A jib crane's arm turns by hand round a fixed column and leans on it through rollers. Design the surface they run on.

The column is a drawn steel tube, 299 mm outside. The datum is the mid-height of the rollers.
- Two hard-chromed rollers, 116 mm across and 52 mm wide, press with up to 8.3 kN each. They can float 1 mm up or down.
- A cam follower 24 mm wide runs on the far side, centred 19 mm below the datum.
- A 21 mm friction pad, centred 16 mm below the datum, rubs with 600 N to hold the arm. Its friction must stay steady, so the surface gets neither grease nor paint.
- The arm's two plates lie 32 mm above and below the datum. The lower one has a 322 mm hole round the column, the upper one an arc of the same diameter on the rollers' side.

The air is that of a workshop, sometimes damp. Make 100 a year.

No grease and no paint means that the surface itself must resist rust, so the track is a ring of stainless 304, turned from tube and left bare.

It is 316 mm outside, which leaves 3 mm all round inside the arm's plates, and 60 mm high. The rollers need 54 mm with their float, and the pad's whole face stays on the ring. The cam follower overhangs the lower edge by about 1 mm, which I accept.

A roller touches along about 49 mm, so it presses with 8,300 / 49 = 169 N/mm. Against these two curvatures that makes a contact pressure near 375 MPa, acceptable for slow turning by hand: 304 would keep on yielding only from about 470 MPa.

The bore is nominally 299.4 mm, but it is turned to suit each column as measured, since drawn tube varies. The wall of about 8 mm is stiff enough to turn true and thick enough to weld to the column. All four edges have 1 mm chamfers.

The model, in CadQuery:

```python
"""Roller track. Its lower edge is z = 0, 30 mm below the datum. Bored to suit the tube as it is measured, and welded on with 309L wire. It is stainless and the rollers are chromed, so that it runs dry for the brake's sake."""

import cadquery as cq

LOOSE = 0.4
COLUMN_D = 299
TRACK_D = 316
TRACK_H = 60

bore = COLUMN_D + LOOSE
track = (
    cq.Workplane("XY")
    .circle(TRACK_D / 2)
    .circle(bore / 2)
    .extrude(TRACK_H)
    .faces("<Z or >Z")
    .edges()
    .chamfer(1)
)

result = track
```
